Two identical frames, one at each end of a vacuum valve's drive, guide its rollers and take the clamping force. Datum: top of the inner face, on its centreline.

- Bonnet above: M10 holes 9 out at ±31 across and 34 out at ±21; 6 mm dowels 23 out at ±34.
- Bottom plate: 229 down, M5 holes 21 out at ±33.5.
- Rollers: two, 52 mm diameter, one above the other, from 1 inside the face to 24 out; their 36 mm caps reach 28 out. They enter from below. The upper must stop with its centre 30 down, then pushes sideways with 18.7 kN. The lower goes on to 113 down and pushes the other way with 12.5 kN.
- Lever pads slide on the inner face, 30 off centre.
- Panels: front and back, 82 apart, M4 screws 33 out, 96 down.
- Earth lead and clip: M5, outside, 33.5 off centre, 13 and 63 down.

Half a million cycles; 120 a year.

The rollers run directly in the frame, so there are no inserted tracks to work loose under 18.7 kN. Each frame is milled from one block of 42CrMo4, with the groove's flanks induction hardened and ground for rolling contact.

The groove is 52.05 wide, which gives a 52 mm roller 0.05 mm of play, and 28.5 deep, 0.5 beyond the caps. Its closed round top is the stop for the upper roller and becomes the pivot. The bottom is open, so the assembled drive slides in from below.

Lips 15 mm thick stand either side. The upper roller bends its lip with 18.7 kN x 17 mm = 318 N m at the groove's floor, so the corner there has R4 and the floor behind is 14 mm thick. Lower down the floor is 6 mm.

The inner face is ground as a track for the pads. Apart from the earth threads, the frame is symmetrical across the centreline, so the same part turned round serves the other end.

The model, in build123d:

```python
"""Side frame. About the top of its inner face; +x points out."""

import math
from build123d import *

UP = (0, 0, 1)
DOWN = (0, 0, -1)
LEFT = (-1, 0, 0)
SIDES = (-1, 1)
PITCH = {3: 0.5, 4: 0.7, 5: 0.8, 6: 1, 8: 1.25, 10: 1.5, 12: 1.75}
CORE = {3: 2.5, 4: 3.3, 5: 4.2, 6: 5, 8: 6.8, 10: 8.5}
TAP_DEPTH = {3: 8, 4: 10, 5: 10, 8: 16}
POINT = 0.3  # a drill's point, in diameters
PLAY = 0.05
BREAK = 0.5
PEG_D = 6
PEG_IN = 10
UNDERSIZE = 0.02  # of the stock reamers for pressed pins
SLOT_Z = 115
LIFT = 58
GATE_ARM = 167
GATE_Z = SLOT_Z - LIFT
PIVOT_Z = GATE_Z - GATE_ARM
CORE_W = 82
BONNET_T = 22
UPPER_X, LOWER_X, STEP_Z, STEP_H = 247.5, 239.5, -128, 8
BOTTOM_Z, BOTTOM_T = -259, 8
FLOOR_Z = BOTTOM_Z + BOTTOM_T
PANEL_OUTER_X = 238
PANEL_TAP = 7.5
PANEL_SIDE_Z = -118
FRAME_X, FRAME_TAP = 205, 16
EDGE_BOLTS, END_BOLTS = ([(s * x, t * y) for s in SIDES for t in SIDES] for x, y in ((214, 31), (239, 21)))
FRAME_BOLTS = EDGE_BOLTS + END_BOLTS
FRAME_PEGS = [(s * 228, t * 34) for s in SIDES for t in SIDES]
FRAME_H = -BONNET_T - FLOOR_Z
FRAME_FOOT_X, FRAME_FOOT_Y = 226, 33.5
SIDE_HOLES = [(-33.5, z) for z in (-85, -35)]  # M5, for the host's earth lead and its clip
ROLLER_D = 52
ROLLER_W = 25
GROOVE_W, GROOVE_ROOT = ROLLER_D + PLAY, 4
SHIM_T = 1
CAP_T = 4
CAP_GAP = 0.5
LEVER_X = 203
ROLLER_X = LEVER_X + SHIM_T
CAP_X = ROLLER_X + ROLLER_W
GROOVE_DEPTH = CAP_X + CAP_T + CAP_GAP - FRAME_X
FULCRUM_Z = PIVOT_Z + LIFT - PLAY / 2


def turned(outline):
    """A solid of revolution about z from (radius, z) corners."""
    with BuildPart() as part:
        with BuildSketch(Plane.XZ):
            with BuildLine():
                Polyline(*outline, close=True)
            make_face()
        revolve(axis=Axis.Z)
    return part.part


def sink(places, way, outline):
    """Cuts a round hole of (radius, depth) steps at each place."""
    tool = turned([(0, 0), *outline] + ([(0, outline[-1][1])] if outline[-1][0] else []))
    with Locations(*[Plane(origin=place, z_dir=way) for place in places]):
        add(tool, mode=Mode.SUBTRACT)


def hole_mouth(d, lead, angle=45):
    return [(d / 2 + lead, 0), (d / 2, lead / math.tan(math.radians(angle)))] if lead else [(d / 2, 0)]


def drilled(places, way, d, depth):
    sink(places, way, [(d / 2, 0), (d / 2, depth), (0, depth + POINT * d)])


def tapped(places, way, m, depth=None, lead=0):
    depth = depth or TAP_DEPTH[m]
    core, floor = CORE[m] / 2, depth + 2 * PITCH[m]
    sink(places, way, [*hole_mouth(m, lead), (m / 2, depth), (core, depth), (core, floor), (0, floor + POINT * CORE[m])])


def peg_seats(places, way):
    drilled(places, way, PEG_D - UNDERSIZE, PEG_IN + BREAK)


def roller_way():
    """The groove for the pivot and guide rollers, under the bonnet. Its upper end is the fulcrum; below it is open."""
    with BuildSketch() as way:
        with Locations((0, FULCRUM_Z + BONNET_T - FRAME_H / 2)):
            SlotCenterToCenter(FRAME_H, GROOVE_W, rotation=90)
    return way.sketch


upper, lower, step = UPPER_X - FRAME_X, LOWER_X - FRAME_X, STEP_Z + BONNET_T
with BuildPart() as part:
    with BuildSketch(Plane.XZ):
        Polygon((0, 0), (0, -FRAME_H), (lower, -FRAME_H), (lower, step - STEP_H), (upper, step), (upper, 0), align=None)
    extrude(amount=CORE_W / 2, both=True)
    # The rollers run in the frame itself
    with BuildPart(mode=Mode.SUBTRACT) as groove:
        with BuildSketch(Plane.YZ):
            add(roller_way())
        extrude(amount=GROOVE_DEPTH)
        fillet(groove.edges().group_by(Axis.X)[-1], GROOVE_ROOT)
    tapped([(upper, y, z + BONNET_T) for y, z in SIDE_HOLES], LEFT, 5)
    tapped([(x - FRAME_X, y, 0) for x, y in FRAME_BOLTS if x > 0], DOWN, 10, FRAME_TAP)
    peg_seats([(x - FRAME_X, y, 0) for x, y in FRAME_PEGS if x > 0], DOWN)
    tapped([(FRAME_FOOT_X - FRAME_X, s * FRAME_FOOT_Y, -FRAME_H) for s in SIDES], UP, 5)
    for s in SIDES:
        tapped([(PANEL_OUTER_X - FRAME_X, s * CORE_W / 2, PANEL_SIDE_Z + BONNET_T)], (0, -s, 0), 4, PANEL_TAP)

result = part.part
```
